- Braces the corner between a level floor plate and an upright plate that carries a robot arm. Both are 8 mm mild steel, and a weld seam runs along the corner.
- Two a machine, one each side of the middle; 100 a year.
- Datum: the inner corner line and the arm's centre plane.
- Room: 190 up, 238 back.
- The upright plate has a 64 bore for leads, centred 88 up. Screw heads of 13 sit at ±58.3 to the side and 58.3 above and below that centre, and must stay within reach of a key.
- Leads cross from the side at 88 up, 175 or more behind the plate.
- Load: up to 160 N m tips the upright plate forward, shared by the pair.

Sideways there is only the strip between the bore's edge at 32 and the screw heads at 51.8. A 6 mm plate in its middle, at 42, keeps about 7 mm from both.

The shape is a triangle with legs of 165 and blunt 12 mm ends that give the weld something to hold. At the leads' height it reaches only 89 back, so they pass behind it. The inner corner is cut off at 10 to clear the weld seam.

A 60 mm hole takes out 0.13 kg and leaves at least 21 mm of metal all round. The strip along the slope works as a tie: 80 N m / 0.114 m ≈ 700 N on 130 mm², or about 5 MPa. The gusset is there for stiffness, and strength is no issue.

It is laser-cut from S235, like the plates it is welded to, with no further machining.

CAD program (FreeCAD, mm):

```python
"""Gusset, drawn lying flat. The origin is on the inner corner line; x runs back from the upright plate and y up from the floor plate.
z = 0 is the middle of its thickness, 42 to the side of the arm's centre plane."""

import FreeCAD as App
import Part
from FreeCAD import Vector

GUSSET = 165
GUSSET_T = 6

points = [(10, 0), (GUSSET, 0), (GUSSET, 12), (12, GUSSET), (0, GUSSET), (0, 10)]
outline = Part.makePolygon([Vector(x, y, -GUSSET_T / 2) for x, y in points + points[:1]])
plate = Part.Face(outline).extrude(Vector(0, 0, GUSSET_T))
hole = Part.makeCylinder(60 / 2, GUSSET_T, Vector(52, 52, -GUSSET_T / 2))

result = plate.cut(hole)
Part.show(result)
```
